Inside a small watch, this part presses the movement up against a shoulder in the case when the back is screwed on. Heights count from the back's rim, which pushes on it.

- Back's rim: 13.8 mm inside, 15.35 mm outside.
- Movement: underside at 0.59 mm, varying by 0.1 mm either way. It is 15.3 mm across, with two flats 13 mm apart, and 2.21 mm thick.
- The back must always close fully on its seal, whatever the tolerances.
- Case bore: 15.4 mm.
- The crown's hub, 1.53 mm in diameter, comes in through one flat's side, with its axis at 1.8 mm.
- The part must not turn and block the hub.
- The cell, 5.8 mm across, hangs under the movement, off the middle. It reaches 6.74 mm from the middle at most, and 5.3 mm towards the flat opposite the crown.
- It comes out every few years for a new cell. Yearly number: 3,000.

The gap varies by 0.1 mm, so a solid spacer would either rattle or hold the back open. This one is moulded in nylon, with a flange of 0.44 mm and four pips on each face, 0.5 mm across and 0.125 mm high. At the nominal gap each pip is crushed by 0.05 mm. The ring so takes a gap up to 0.10 mm wider or 0.15 mm narrower.

The flange is 15.25 mm outside and 13.8 mm inside, free of the case and of the cell. At the cheeks it narrows to 13.1 mm, which still clears the cell by about 1.2 mm. Two cheeks rise beside the movement's flats with 0.05 mm of play, which keeps the ring from turning. One cheek has a 2 mm slot for the crown's hub.

The other cheek has a flat on its outside, 0.45 mm deep, for the mould's gate. What is left of the gate then has about 0.5 mm to the bore. Nothing is undercut, so a simple two-part mould will do.

The model, in CadQuery:

```python
"""Casing ring. The flange stands on z = 0, 0.075 mm above the back's rim; its pips bear on that rim and carry the movement's.

SEAT_Z, MOVEMENT_Z and RING_Z count from the back's outer face, 1.6 mm below the back's rim.
"""

import cadquery as cq

SHAKE = 0.05
BACK_T = 1
SPIGOT_BORE = 13.8
SPIGOT_H = 0.6
MOVEMENT_W = 13
MOVEMENT_T = 2.21
SEAT_Z = 4.4  # the movement's top, against the case's shoulder
MOVEMENT_Z = SEAT_Z - MOVEMENT_T
RING_D, RING_FREE = 15.25, 0.075  # the flange stands free of the back's rim and of the movement
RING_Z = BACK_T + SPIGOT_H + RING_FREE
CHEEK_L, CHEEK_H, STEM_SLOT = 5, 1.6, 2  # the cheeks fill the bore beside the movement's flats
PIPS, PIP_D, PIP_CRUSH = 4, 0.5, 0.05  # on both faces of the flange; back and movement crush them, which takes up the tolerances
GATE_FLAT = 0.45  # behind the whole cheek: the gate's vestige stands on it, clear of the bore
UP = (True, True, False)

flange = MOVEMENT_Z - RING_FREE - RING_Z
height = flange + CHEEK_H

cheeks = (
    cq.Workplane("XY")
    .circle(RING_D / 2)
    .extrude(height)
    .intersect(cq.Workplane("XY").box(2 * RING_D, CHEEK_L, height, centered=UP))
    .cut(cq.Workplane("XY").box(MOVEMENT_W + 2 * SHAKE, RING_D, height, centered=UP))
)
stem_slot = cq.Workplane("XY", origin=(0, 0, flange)).box(
    RING_D, STEM_SLOT, CHEEK_H, centered=(False, True, False)
)
gate_flat = cq.Workplane("XY", origin=(-RING_D / 2, 0, 0)).box(
    2 * GATE_FLAT, RING_D, height, centered=UP
)
pips = (
    cq.Workplane("XY", origin=(0, 0, -RING_FREE - PIP_CRUSH))
    .polarArray((RING_D + SPIGOT_BORE) / 4, 45, 360, PIPS)
    .circle(PIP_D / 2)
    .extrude(flange + 2 * (RING_FREE + PIP_CRUSH))
)

result = (
    cq.Workplane("XY")
    .circle(RING_D / 2)
    .circle(SPIGOT_BORE / 2)
    .extrude(flange)
    .union(cheeks)
    .cut(stem_slot)
    .cut(gate_flat)
    .union(pips)
)
```
